A car door lock recognises its key by eight sprung plates in the core. This plate is for the lowest of three key depths.

- Core: 13 mm across. The plate slides across it in a slot 6.1 mm high and 1.35 mm thick.
- Sleeve: bore 13.15 mm, with channels 6.5 mm wide to radius 7.85. Key out: the plate stands 1.3 mm out. Right key in: at most 0.05 mm proud.
- Key: blade 8 mm wide along the sliding direction and 3 mm thick, centred in the core. The track in its face is 1.9 mm wide and 1 mm deep, centred 0.6 mm off the middle, away from the side to which the plate springs.
- Spring: 1.7 mm across, parallel to the sliding direction, 3.95 mm beside the centre line; it pushes with 0.5 to 1 N.
- A key one step (0.6 mm) wrong must still leave the plate caught.
- Eight plates share 3 N m.
- 600,000 a year.

Flat, small and needed by the hundred thousand, the plate is stamped from 1.2 mm brass C260 in a progressive die, then tumbled. Brass slides well on zinc and on the key.

Its ends are arcs of 6.5 mm radius, so it lies flush with the core when centred. The 6 mm flanks do the locking. Their corners have only 0.1 mm radius: with a key one step wrong, about 0.45 mm of flat flank still meets the channel's wall, before play.

The window is 3.4 x 10.5 mm. It clears the blade's thickness by 0.2 mm a side and leaves side webs of 1.3 mm, thicker than the strip. A nub 1.8 mm wide and 1 mm high reaches into the track. It sits 0.6 mm off centre, and that offset is the plate's code.

An ear reaches 4.7 mm from the centre line and gives the spring a face to push on.

CAD program (CadQuery, mm):

```python
"""Tumbler A."""

import cadquery as cq

SMALL_EDGE = 0.3
PLAY = 0.1
CORE_R = 6.5
CODES = "ABC"
CODE_STEP = 0.6
TUMBLER_W, TUMBLER_T, TUMBLER_CORNER = 6, 1.2, 0.1  # one step wrong, 0.4 of its flat flank meets the channel's wall
WINDOW_L, WINDOW_W, NUB_W, NUB_H = 10.5, 3.4, 1.8, 1
EAR_Y, EAR_W, EAR_Z = 1.6, 1.5, 4.7
TUMBLER_R = CORE_R


def tumbler_outline():
    flanks = cq.Workplane("XY").rect(TUMBLER_W, 3 * TUMBLER_R).extrude(TUMBLER_T)
    ear = cq.Workplane("XY", origin=(0, EAR_Y, 0)).box(EAR_Z, EAR_W, TUMBLER_T, centered=False)
    return (
        cq.Workplane("XY")
        .circle(TUMBLER_R)
        .extrude(TUMBLER_T)
        .intersect(flanks)
        .edges("|Z")
        .fillet(TUMBLER_CORNER)
        .union(ear)
        .edges("|Z")
        .filter(lambda e: EAR_Y - PLAY < e.Center().y < EAR_Y + EAR_W + PLAY)
        .fillet(SMALL_EDGE)
    )


def tumbler_window(code):
    """The key passes through it; the nub rides in the key's track at the height of the code."""
    nub = (
        cq.Workplane("XY")
        .center(WINDOW_W / 2, (CODES.index(code) - 1) * CODE_STEP)
        .rect(2 * NUB_H, NUB_W)
        .extrude(TUMBLER_T)
    )
    return (
        cq.Workplane("XY")
        .rect(WINDOW_W, WINDOW_L)
        .extrude(TUMBLER_T)
        .cut(nub)
        .edges("|Z")
        .fillet(SMALL_EDGE)
    )


code = "A"

result = tumbler_outline().cut(tumbler_window(code))
```
